This panel closes the lower rear of a pavement sweeper around the hatch of its litter drawer. It also carries two fire extinguishers.

Requirements, with x from the centreline, z from the ground, depth forward from the rear plane:
- Hatch in the rear plane: 720 mm wide, z 128 to 395. It is pulled straight back and needs at least 3 mm of gap.
- Deck top at z 448, with M6 screws coming up at x 0 and ±280, depth 22. The upper rear panel's lip lies on top of this part there.
- Two posts with M5 threads at x ±382, z 225 and 375, seats at depth 1.9.
- The body's corners run from x 425 in the rear plane to x 500 at depth 95.
- Extinguishers, 0.9 kg each with bracket, on those corners at x 482: M5 threads at z 260 and 380. Jolts of 5 g.
- A contact edge lies below z 185.
- Outdoor use; 200 a year.

The hatch takes up most of the rear, so what remains is an arch with two slanting wings. I make it in one piece of 1.9 mm aluminium 5052, laser cut, folded and powder coated. The thickness also matches the depth of the posts' seats.

The opening leaves about 4 mm round the hatch, and some 50 mm of sheet runs over it. A lip of about 34 mm folds forward onto the deck and stiffens that narrow strip. It has 6.6 mm holes for the three deck screws.

Each wing turns 52° from the rear face. An extinguisher jolts it with 0.9 × 5 × 9.81 = 44 N, 92 mm from the fold. Over a height of about 247 mm that is only 27 MPa.

The post holes are 7 mm for M5, because the posts belong to a welded frame and can be slightly out of place. The lower edge ends at z 201, above the contact edge.

The part in CadQuery (millimetres):

```python
"""Tail. x runs to the machine's left from the centreline, y to the rear, z up from the ground. The rear plane is y = 1600, so a depth d lies at y = 1600 - d."""

from math import atan2, cos, hypot, sin, sqrt, tan
import cadquery as cq

SKIN = 1.9
BEND_R = 2.5  # inside
SEAM = 1.3  # each panel stops this short of a crease that it shares
CLEAR = {5: 5.5, 6: 6.6}  # ISO 273 medium
WIDE_HOLE = 7  # for an M5 screw that goes into the welded frame
HALF, LENGTH, BELT_Z = 500, 1600, 450  # BELT_Z: the level seam
TAIL_Y = 1505
TAIL_HALF = 425
TAIL_Z = 200
LIP = 35  # return flanges
LIP_HALF = 380
TUBE_W = 38.1
POST_W = 25.4
RAIL_X = 350
RAIL_OUT = RAIL_X + TUBE_W / 2
STRIKER_X = RAIL_OUT + POST_W / 2
JAMB_SCREW_Z = (225, 375)
HATCH_HALF = 360
HATCH_Z = (128, 395)
HATCH_GAP = 3
BOTTLE_X, BOTTLE_Z = 482, 320

jamb, head = HATCH_HALF + HATCH_GAP, HATCH_Z[1] + HATCH_GAP
outer_r = BEND_R + SKIN

# Rear panel and its two angled corners, in plan
angle = atan2(LENGTH - TAIL_Y, HALF - TAIL_HALF)
width = hypot(HALF - TAIL_HALF, LENGTH - TAIL_Y) - SEAM
end_x, end_y = TAIL_HALF + width * cos(angle), LENGTH - width * sin(angle)
left = [
    (TAIL_HALF, LENGTH),
    (end_x, end_y),
    (end_x - SKIN * sin(angle), end_y - SKIN * cos(angle)),
    (TAIL_HALF - SKIN * tan(angle / 2), LENGTH - SKIN),
]
tail = (
    cq.Workplane("XY", origin=(0, 0, TAIL_Z + SEAM))
    .polyline(left + [(-x, y) for x, y in reversed(left)])
    .close()
    .extrude(BELT_Z - TAIL_Z - 2 * SEAM)
)
tail = tail.faces(">Y[-2]").edges("|Z").fillet(BEND_R)
tail = tail.faces(">Y").edges("|Z").fillet(outer_r)

# Hatch opening
tail = tail.cut(
    cq.Workplane("XY", origin=(0, LENGTH, 0))
    .box(2 * (jamb + SEAM), 20, head + SEAM, centered=(True, True, False))
)

# Room for the top bend, with a round relief at each end
relief = hypot(outer_r, SEAM) + 0.6 * SKIN
tail = tail.cut(
    cq.Workplane("XY", origin=(0, LENGTH, BELT_Z - outer_r))
    .box(2 * LIP_HALF, 20, 20, centered=(True, True, False))
)
tail = tail.cut(
    cq.Workplane("XZ", origin=(0, LENGTH, BELT_Z))
    .pushPoints([(-LIP_HALF, 0), (LIP_HALF, 0)])
    .circle(relief)
    .extrude(10, both=True)
)

# Top bend
s = sqrt(0.5)
bend = (
    cq.Workplane("YZ", origin=(0, LENGTH - outer_r, BELT_Z - outer_r))
    .moveTo(outer_r, 0)
    .threePointArc((outer_r * s, outer_r * s), (0, outer_r))
    .lineTo(0, BEND_R)
    .threePointArc((BEND_R * s, BEND_R * s), (BEND_R, 0))
    .close()
    .extrude(LIP_HALF - sqrt(relief**2 - outer_r**2), both=True)
)

# Top return flange
lip = (
    cq.Workplane("XY", origin=(0, LENGTH - LIP + SEAM, BELT_Z - SKIN))
    .box(2 * (LIP_HALF - SEAM), LIP - SEAM - outer_r, SKIN, centered=(True, False, False))
    .cut(
        cq.Workplane("XY", origin=(0, LENGTH, BELT_Z))
        .pushPoints([(-LIP_HALF, 0), (LIP_HALF, 0)])
        .circle(relief)
        .extrude(10, both=True)
    )
)
tail = tail.union(bend).union(lip)

# Tail screws
tail = tail.cut(
    cq.Workplane("XY", origin=(0, LENGTH - 22, BELT_Z))
    .pushPoints([(x, 0) for x in (-280, 0, 280)])
    .circle(CLEAR[6] / 2)
    .extrude(5, both=True)
)

# Jamb screws
tail = tail.cut(
    cq.Workplane("XZ", origin=(0, LENGTH, 0))
    .pushPoints([(x, z) for x in (-STRIKER_X, STRIKER_X) for z in JAMB_SCREW_Z])
    .circle(WIDE_HOLE / 2)
    .extrude(10, both=True)
)

# Bottle screws
bottle_y = LENGTH - (BOTTLE_X - TAIL_HALF) * tan(angle)
for side in (1, -1):
    plane = cq.Plane(
        origin=(side * BOTTLE_X, bottle_y, BOTTLE_Z),
        xDir=(0, 0, 1),
        normal=(side * sin(angle), cos(angle), 0),
    )
    tail = tail.cut(
        cq.Workplane(plane)
        .pushPoints([(-60, 0), (60, 0)])
        .circle(CLEAR[5] / 2)
        .extrude(10, both=True)
    )

result = tail
```
